The battery and drives of a tracked chassis sit in a sealed box under its deck. This part forms the box's floor and long sides and hangs the whole from the frame. Datum: x rearward and y right from the chassis's middle, z from the floor, in mm.
- Frame underside at z 302, flat to y ±372; M8 screws from below at x ±408 and ±468, y ±350.
- End walls close the box at x ±495.
- A lid lies on top between the cross beams; M5 press-in nuts (6.4 holes) at x ±100 and ±300, y ±352.
- Battery 440 × 480 × 135, 44 kg.
- Left side: a 150 mm heat sink centred at x 58, z 219, held by five M4 screws: x offsets ±66 at z 219; 0 and ±66 at z 277.
- Right side: M16 socket at x −250, z 165; M25 socket at x 370, z 150.
- Complete box 115 kg, shocks of 3 g; ground clearance over 100.
- IP54; 100 a year.

One folded sheet gives floor, sides and hanging flanges without a seam along the long lower edges, where water would collect. The sheet is DC01, 3 mm thick, laser-cut with its openings, folded, then welded to the end walls and powder-coated with them.

Outside it is 670 mm wide, with its floor at z 115. The flanges reach y ±365, inside the frame's flat area.

Thickness is set at the hanging screws. At 3 g each carries 115 × 9.81 × 3 / 8 = 423 N, 15 mm from the side. Over about 40 mm of flange that gives 106 MPa. In 2 mm sheet it would be 238 MPa, too much for DC01.

The same flanges hold the press-in nuts for the lid. The floor has a single opening, a 10 mm drain near the rear. The battery's straps and the switchgear's plate are to be held by welded studs, so no screw passes through the floor.

CAD program (CadQuery, mm):

```python
"""Tray. Floor, sides and hanging flanges of the green box. Studs are welded to its floor, so that only the drain passes through."""

import cadquery as cq

SIDES = (-1, 1)
THIN = 3
CLEAR = {3: 3.4, 4: 4.5, 5: 5.5, 6: 6.6, 8: 9, 10: 11, 16: 17}  # clearance holes
CROSS_X = 438
ARCH_Z = 302
BOX_X = 495
BOX_Y = 335
BOX_LOW = 115
BOX_RIM = 365
BOX_SCREWS = [(s * (CROSS_X + d), t * 350) for s in SIDES for d in (-30, 30) for t in SIDES]
LID_SCREWS = [*[(x, s * 352) for x in range(-300, 301, 200) for s in SIDES], *[(s * 360, y) for y in (-200, 0, 200) for s in SIDES]]
FIN_PITCH = 11.6
SINK_SCREWS = [(-66, 0), (66, 0), *[(x, 5 * FIN_PITCH) for x in (-66, 0, 66)]]
SIDE_SINK = (58, 219)
DRAIN = (470, 37, 10)
POWER_THREAD = 25
SIGNAL_THREAD = 16
STOP_SOCKET, RESISTOR_SOCKET = (-250, 165), (370, 150)  # x, z on the right wall


def mirrored(half):
    """The corners of a half, followed by their mirror images across the second axis."""
    return [*half, *[(-c[0], *c[1:]) for c in reversed(half)]]


def along(corners):
    """Picks the edges along x that pass through the (y, z) corners, on either side."""
    return lambda e: (round(abs(e.Center().y)), round(e.Center().z)) in corners


CLINCH_HOLE = 6.4
RIM_NUTS = [p for p in LID_SCREWS if abs(p[1]) > BOX_Y]

rim = ARCH_Z - THIN
under = mirrored([(-BOX_RIM, rim), (-BOX_Y, rim), (-BOX_Y, BOX_LOW)])
over = mirrored([(-BOX_RIM, ARCH_Z), (-BOX_Y + THIN, ARCH_Z), (-BOX_Y + THIN, BOX_LOW + THIN)])

# folded sheet
tray = (
    cq.Workplane("YZ", origin=(-BOX_X, 0, 0))
    .polyline([*under, *reversed(over)])
    .close()
    .extrude(2 * BOX_X)
)
tray = tray.edges("|X").filter(along([(BOX_Y, rim), (BOX_Y - THIN, BOX_LOW + THIN)])).fillet(THIN)
tray = tray.edges("|X").filter(along([(BOX_Y - THIN, ARCH_Z), (BOX_Y, BOX_LOW)])).fillet(2 * THIN)

# flanges
flanges = cq.Workplane("XY", origin=(0, 0, rim))
tray = tray.cut(flanges.pushPoints(BOX_SCREWS).circle(CLEAR[8] / 2).extrude(THIN))
tray = tray.cut(flanges.pushPoints(RIM_NUTS).circle(CLINCH_HOLE / 2).extrude(THIN))

# drain
tray = tray.cut(
    cq.Workplane("XY", origin=(0, 0, BOX_LOW)).moveTo(*DRAIN[:2]).circle(DRAIN[2] / 2).extrude(THIN)
)

# heat sink on the left wall
tray = tray.cut(
    cq.Workplane("XZ", origin=(SIDE_SINK[0], -BOX_Y, SIDE_SINK[1]))
    .pushPoints(SINK_SCREWS)
    .circle(CLEAR[4] / 2)
    .extrude(-THIN)
)

# sockets on the right wall
right_wall = cq.Workplane("XZ", origin=(0, BOX_Y, 0))
tray = tray.cut(right_wall.moveTo(*STOP_SOCKET).circle((SIGNAL_THREAD + 0.4) / 2).extrude(THIN))
tray = tray.cut(right_wall.moveTo(*RESISTOR_SOCKET).circle((POWER_THREAD + 0.4) / 2).extrude(THIN))

result = tray
```
